A 1 kW, 13.56 MHz generator feeds 50 ohm through a coaxial jack in its rear wall. The current, √(1000 / 50) = 4.5 A, comes back on the wall and must reach the ground of the RF board by a short path. Two equal parts share it, one on either side of the jack. That makes 800 a year.

Datum for each: the wall's inner face at the height of the board's top, in the part's middle plane (mm).

- Wall: M3 stud at z = 9.4, standing 4.5 out of the wall.
- Board: M3 screw 19.5 from the wall, in a ground pad on the top face.
- The board's height varies slightly from unit to unit.
- Nuts for the jack's screws lie on the wall from 5.2 beside the middle plane, on the left for one part and on the right for the other.
- Contact faces must conduct well at RF. Room air is drawn through the case; no vibration to speak of.

Each strap carries about 2.2 A, but at 13.56 MHz the current stays in the outer 0.018 mm of copper. Surface counts and thickness doesn't, so the strap is wide, thin and silver plated. Copper sheet of 0.46 mm is laser cut and folded once into an L, with an inner radius of 1 mm.

The width is 9 mm. That leaves 0.7 mm to the jack's nuts, and because the strap is symmetrical the same piece fits on both sides. The current's way from stud to screw is only about 29 mm.

The hole in the upright leg is a slot, 3.4 mm wide and 5.4 mm high. The strap can therefore settle flat on the board first and be tightened to the wall afterwards, with 1.2 mm to spare up and down for the board's height. In the foot a 3.8 mm hole gives the M3 screw 0.4 mm of play all round. Beside it 2.6 mm of copper remains on each edge.

The part in CadQuery (millimetres):

```python
"""Return strap. One on either side of the N jack joins the rear wall to the RF board's ground.

The datum, on the wall's inner face at the height of the board's top, lies at x = 498.48, y = 0, z = 40.6;
x runs towards the wall and z upward.
"""

import cadquery as cq

T = 1.52  # the rear wall's sheet
D = 500
REAR = D - T
M3_CLEAR = 3.4
SINK_Z = 33
RETURN_T, RETURN_W, RETURN_Z = 0.46, 9, 50  # straps for the RF's return
SPREADER = (30, 120, 6)
PCB_T = 1.6

RF_DECK = SINK_Z + SPREADER[2] + PCB_T

foot = 479
strap = (
    cq.Workplane("XZ")
    .polyline([
        (foot - RETURN_W / 2, RF_DECK),
        (REAR, RF_DECK),
        (REAR, RETURN_Z + 6),
        (REAR - RETURN_T, RETURN_Z + 6),
        (REAR - RETURN_T, RF_DECK + RETURN_T),
        (foot - RETURN_W / 2, RF_DECK + RETURN_T),
    ])
    .close()
    .extrude(RETURN_W / 2, both=True)
)
strap = (
    strap
    .edges("|Y").edges(cq.selectors.NearestToPointSelector((REAR - RETURN_T, 0, RF_DECK + RETURN_T)))
    .fillet(1)
    .edges("|Y").edges(cq.selectors.NearestToPointSelector((REAR, 0, RF_DECK)))
    .fillet(1 + RETURN_T)
)

slot = cq.Workplane("YZ").center(0, RETURN_Z).slot2D(2 + M3_CLEAR, M3_CLEAR, 90).extrude(D)
hole = (
    cq.Workplane("XY", origin=(foot, 0, RF_DECK))
    .circle(M3_CLEAR / 2 + 0.2)
    .extrude(2 * RETURN_T, both=True)
)

result = strap.cut(slot).cut(hole)
```
